- Ties together the upper ends of two hinge bolts on a folding drone propeller.
- Datum: motor axis; z = 0 on top of the blades' upper washers (14 mm across). Hinges at x = ±25.5 mm.
- At each hinge a 5.95 mm sleeve stands up to z = 0.5 and should locate this part before the bolt goes in.
- Bolts: M4, head 6 mm across and 2.4 mm high, 14.6 mm long under the head; the hub's thread starts at z = -8.25 and wants about 5 mm of bolt.
- Below are four hub screws with 5.5 mm heads, on radius 10 on the X and Y axes. They must come out with this part in place.
- Load: 850 N outwards at each end at 6,000 rpm.
- Outdoors, pesticide. 20,000 a year.

This is a tension link, so I mill it from 6061-T6 flat bar and anodise it. It is 3.8 mm high, with a wider 1.5 mm base whose rounded ends back up the washers.

Recesses 6.15 mm wide and 0.5 mm deep drop over the sleeves. Bolt heads sink 2.4 mm and end flush. That leaves 0.9 mm of metal under each head and gives the bolt its 5 mm of thread. This thin web is the tight spot: past its chamfer, 0.7 mm bears on the bolt, or 304 MPa if clamping friction is lost, against a bearing yield near 386.

Two tapered windows, 7 mm wide at the screws, let two hub screws out with their key. The base is 6.7 mm to each side at the middle, so the other two pass beside it. An 8 mm hole in the centre leaves the narrowest section, 15.8 mm², at 54 MPa of direct tension.

CAD program (build123d, mm):

```python
"""Bridge."""

import math
from build123d import *

PIVOT_R = 25.5
HUB_CORNER = 2.2
SLEEVE_D = 5.95
BRIDGE_H, BRIDGE_STEP_H, BRIDGE_STEP, BRIDGE_END_R, BRIDGE_HALF, BRIDGE_WAIST = 3.8, 1.5, 1, 5.8, 5.7, 3.6
BRIDGE_EYE_D, BRIDGE_WINDOW = 8, ((10.3, 3.5), (15.7, 2.5))
BOLT_D = 4
BOLT_HEAD_D = 6
BOLT_HEAD_H = 2.4
BOLT_FILLET = 0.2
SLEEVE_BORE = BOLT_D + 0.1
BOLT_SEAT_D = BOLT_HEAD_D + 0.4
BRIDGE_EDGE = 0.4
SLEEVE_SEAT_D, SLEEVE_SEAT_H = SLEEVE_D + 0.2, 0.5  # each sleeve stands in a recess of the hub and locates the bridge by another
UP = (Align.CENTER, Align.CENTER, Align.MIN)


def tapered_slot(inner, outer):
    """Two circles on the X axis, each (x, radius), and what lies between their tangents."""
    (x0, r0), (x1, r1) = inner, outer
    angle = math.degrees(math.acos((r0 - r1) / (x1 - x0)))
    with BuildSketch() as plan:
        with BuildLine():
            near = CenterArc((x0, 0), r0, angle, 360 - 2 * angle)
            far = CenterArc((x1, 0), r1, -angle, 2 * angle)
            Line(near @ 1, far @ 0)
            Line(far @ 1, near @ 0)
        make_face()
    return plan.sketch


def bridge_plan(out=0):
    with BuildSketch() as plan:
        with BuildLine():
            near = ThreePointArc((-PIVOT_R, -BRIDGE_WAIST), (0, -BRIDGE_HALF), (PIVOT_R, -BRIDGE_WAIST))
            far = ThreePointArc((PIVOT_R, BRIDGE_WAIST), (0, BRIDGE_HALF), (-PIVOT_R, BRIDGE_WAIST))
            Line(near @ 1, far @ 0)
            Line(far @ 1, near @ 0)
        make_face()
        with PolarLocations(PIVOT_R, 2):
            Circle(BRIDGE_END_R)
        fillet([v for v in plan.vertices() if abs(v.X) < PIVOT_R], HUB_CORNER + BRIDGE_STEP)
        if out:
            offset(amount=out)
    return plan.sketch


with BuildPart() as part:
    extrude(bridge_plan(BRIDGE_STEP), amount=BRIDGE_STEP_H)
    extrude(bridge_plan(), amount=BRIDGE_H)
    chamfer(part.edges().group_by(Axis.Z)[-1], BRIDGE_EDGE)
    with BuildSketch():
        Circle(BRIDGE_EYE_D / 2)
        with PolarLocations(0, 2):
            add(tapered_slot(*BRIDGE_WINDOW))
    extrude(amount=BRIDGE_H, mode=Mode.SUBTRACT)
    with Locations((PIVOT_R, 0, BRIDGE_H), (-PIVOT_R, 0, BRIDGE_H)):
        CounterBoreHole(SLEEVE_BORE / 2, BOLT_SEAT_D / 2, BOLT_HEAD_H)
    with PolarLocations(PIVOT_R, 2):
        Cylinder(SLEEVE_SEAT_D / 2, SLEEVE_SEAT_H, align=UP, mode=Mode.SUBTRACT)
    chamfer(part.edges().filter_by(GeomType.CIRCLE).filter_by(lambda e: abs(e.radius - SLEEVE_BORE / 2) < 0.001).group_by(Axis.Z)[-1], BOLT_FILLET)

result = part.part
```
